Line staff couple parts carts to a tug by dropping this part through the cart's towing eye, dozens of times a shift and often in gloves.

- The eye is 20 mm round bar with a 35 mm hole. It hangs between two jaws.
- Each jaw is 8 mm thick. They are 45 mm apart and have 25.5 mm holes in line.
- Datum is the top of the upper jaw. The pin goes in from above and must not fall through.
- Pull is 620 N at a start and 2 kN when a cart snags.
- A standard R-clip of 4 mm wire keeps it in, below the lower jaw. The jaws are welded, so their overall height varies a little.
- The cross handle is a bought 10 × 100 mm spring pin.
- 120 a year; steel rubs on steel, without grease.

Wear matters here more than strength. At 2 kN the pin sees 2,000 × 53/4 / 1,534 = 17 MPa of bending, so 42CrMo4 hardened to 38 HRC is chosen for the rubbing, not the pull. It is turned from bar, cross drilled and blackened.

The shank is 25 mm in diameter and 82 mm long, with a 3 mm chamfer that finds the holes. A 34 mm head rests on the upper jaw.

The jaws stack to 61 mm, and ordinary weld tolerance on this height is ±2 mm (ISO 13920, class B). The 4.5 mm clip hole therefore starts at 63.5 mm, with its centre at 65.75 mm, which leaves half a millimetre to spare on jaws that stack to 63 mm. If it started at 61.5 mm, only 3 mm of it would stay open on those jaws, and the 4 mm clip could not go in. 14 mm of shank remains below the hole.

The head is 50 mm tall because the handle crosses it 38 mm up. That leaves 33 mm under the handle for gloved fingers.

CAD program (FreeCAD, mm):

```python
"""Hitch pin. z = 0 is the top of the upper jaw and z points down the shank, so the head lies at negative z."""

import FreeCAD as App
import Part
from FreeCAD import Vector

HITCH_GAP = 45
JAW_T = 8
PIN_D = 25
PIN_L = 82
PIN_HEAD = 34
PIN_HEAD_H = 50
CLIP_HOLE = 4.5
HANDLE_D = 10
HANDLE_AT = 38
CLIP_AT = 2 * JAW_T + HITCH_GAP + CLIP_HOLE / 2 + 2.5  # 2 for the jaws' weld tolerance and 0.5 to spare
X = Vector(1, 0, 0)


def drill(part, d, z):
    """Cuts a cross hole along x, right through the part."""
    length = PIN_HEAD + 2
    return part.cut(Part.makeCylinder(d / 2, length, Vector(-length / 2, 0, z), X))


head = Part.makeCylinder(PIN_HEAD / 2, PIN_HEAD_H, Vector(0, 0, -PIN_HEAD_H))
shank = Part.makeCylinder(PIN_D / 2, PIN_L)
pin = head.fuse(shank).removeSplitter()

# the outer rims of the head and the shank
rims = [e for e in pin.Edges if any(abs(e.CenterOfMass.z - z) < 0.01 for z in (-PIN_HEAD_H, PIN_L))]
pin = pin.makeChamfer(3, rims)

pin = drill(pin, CLIP_HOLE, CLIP_AT)
pin = drill(pin, HANDLE_D, -HANDLE_AT)

result = pin
Part.show(result)
```
